- Closes the top of a prosthetic foot's soft rubber shell and gives the ankle cuff a seat.
- Datum: the shin tube's axis, at the shell's flat top. That top is about 106 mm long and 65 mm wide, and reaches 66 mm behind the axis.
- The shell's mouth is an oval of 72 × 56.6 mm, centred 5 mm behind the axis. Its rubber rim is 2 mm thick.
- The cuff stands on the cap, centred on the same oval. Its foot measures 84 × 65 mm outside with a 2 mm wall, and it is glued on.
- The ankle fitting, 46 mm round and centred on the axis, must pass through the middle. Its screw flange stands there too, from the shell's top downward. The flange has four ears of 6.3 mm radius, centred 16.5 mm before and behind the axis and 12 mm to each side, all turned by 4° about the axis. They reach 26.7 mm from it.
- The cap is fitted from above once the shell is on the foot, and must come off again for alignment.
- Rain, mud and sunlight; no walking load.
- 2,000 a year.

The rubber rim can stretch, so the cap can hold itself without screws. I mould it in ASA, which stands sunlight, as a 3 mm plate that covers the shell's top.

An oval spigot reaches 5 mm down into the mouth. Its neck is 0.3 mm oversize all round, to sit tight. Below the 2 mm rim a bead stands out 1 mm and snaps under it. The spigot's tip tapers to just under the mouth's size, so it finds its way in.

The opening through the spigot is at least 69.4 × 54 mm. The 46 mm ankle fitting passes, even though it sits 5 mm off the oval's centre. Its flange is the closer fit: the nearest front ear clears the spigot by 0.8 mm, so the spigot's wall must not grow inward.

On top, an oval ridge 2 mm high and 1.5 mm wide fits inside the cuff's wall with a few tenths of play. It centres the cuff while the glue sets. The plate's upper edge is rounded to only 0.8 mm, because at the middle of each side the plate reaches just 0.8 mm beyond the cuff. With a 2 mm rounding, 1.2 mm of the cuff's 2 mm wall would hang over it, with a gap of up to 0.4 mm for mud to enter.

The model, in FreeCAD:

```python
"""Foot cap."""

import math
import FreeCAD as App
import Part
from FreeCAD import Vector

SHELL_MOUTH = (36, 28.3)  # half length and half width
FOOT_CAP = [(28, -33, 60), (66, -18, 22), (66, 18, 22), (28, 33, 60), (-41, 34, 33), (-41, -34, 33)]
FOOT_CAP_THICK = 3
CAP_SPIGOT = [(-5, -0.1), (-2.8, 1), (-2.1, 0.3), (0, 0.3)]  # height, and size over the shell's mouth: a bead snaps under the rim
CUFF_X = 5
CUFF_WALL = 2
CUFF_FOOT = (42, 32.5)


def outline(corners):
    """A face of lines and arcs through corners (u, v, radius)."""
    points = [Vector(u, v, 0) for u, v, radius in corners]
    bends = []
    for k, corner in enumerate(corners):
        tip, radius = points[k], corner[2]
        a = (tip - points[k - 1]).normalize()
        b = (points[(k + 1) % len(points)] - tip).normalize()
        turn = a.getAngle(b)
        back = radius * math.tan(turn / 2)
        middle = tip + (b - a).normalize() * (radius / math.cos(turn / 2) - radius)
        bends.append((tip - a * back, middle, tip + b * back))
    edges = []
    for bend, following in zip(bends, bends[1:] + bends[:1]):
        edges.append(Part.Arc(*bend).toShape())
        edges.append(Part.LineSegment(bend[-1], following[0]).toShape())
    return Part.Face(Part.Wire(edges))


def oval(z, a, b):
    """An ellipse of half length a and half width b about the cuff's axis."""
    return Part.Wire([Part.Ellipse(Vector(CUFF_X, 0, z), a, b).toShape()])


def oval_cone(levels):
    """A body through ellipses of (height, half length, half width)."""
    return Part.makeLoft([oval(z, a, b) for z, a, b in levels], True, True)


long, wide = SHELL_MOUTH
cap = outline(FOOT_CAP).extrude(Vector(0, 0, FOOT_CAP_THICK))
top_edges = [e for e in cap.Edges if e.CenterOfMass.z > FOOT_CAP_THICK - 0.01]
cap = cap.makeFillet(0.8, top_edges)  # a larger one would cut into the cuff's seat

# locates the cuff
ring_outer = Part.Face(oval(FOOT_CAP_THICK, CUFF_FOOT[0] - CUFF_WALL - 0.5, CUFF_FOOT[1] - CUFF_WALL - 0.2))
ring_inner = Part.Face(oval(FOOT_CAP_THICK, CUFF_FOOT[0] - CUFF_WALL - 2, CUFF_FOOT[1] - CUFF_WALL - 1.7))
ring = ring_outer.extrude(Vector(0, 0, 2)).cut(ring_inner.extrude(Vector(0, 0, 2)))
cap = cap.fuse(ring).removeSplitter()

spigot = oval_cone([(z, long + over, wide + over) for z, over in CAP_SPIGOT])
bore = oval_cone([(CAP_SPIGOT[0][0], long - 1.3, wide - 1.3), (0, long - 1.2, wide - 1.2), (FOOT_CAP_THICK, long + 0.3, wide + 0.3)])
cap = cap.fuse(spigot).removeSplitter()
cap = cap.cut(bore).removeSplitter()

result = cap
Part.show(result)
```
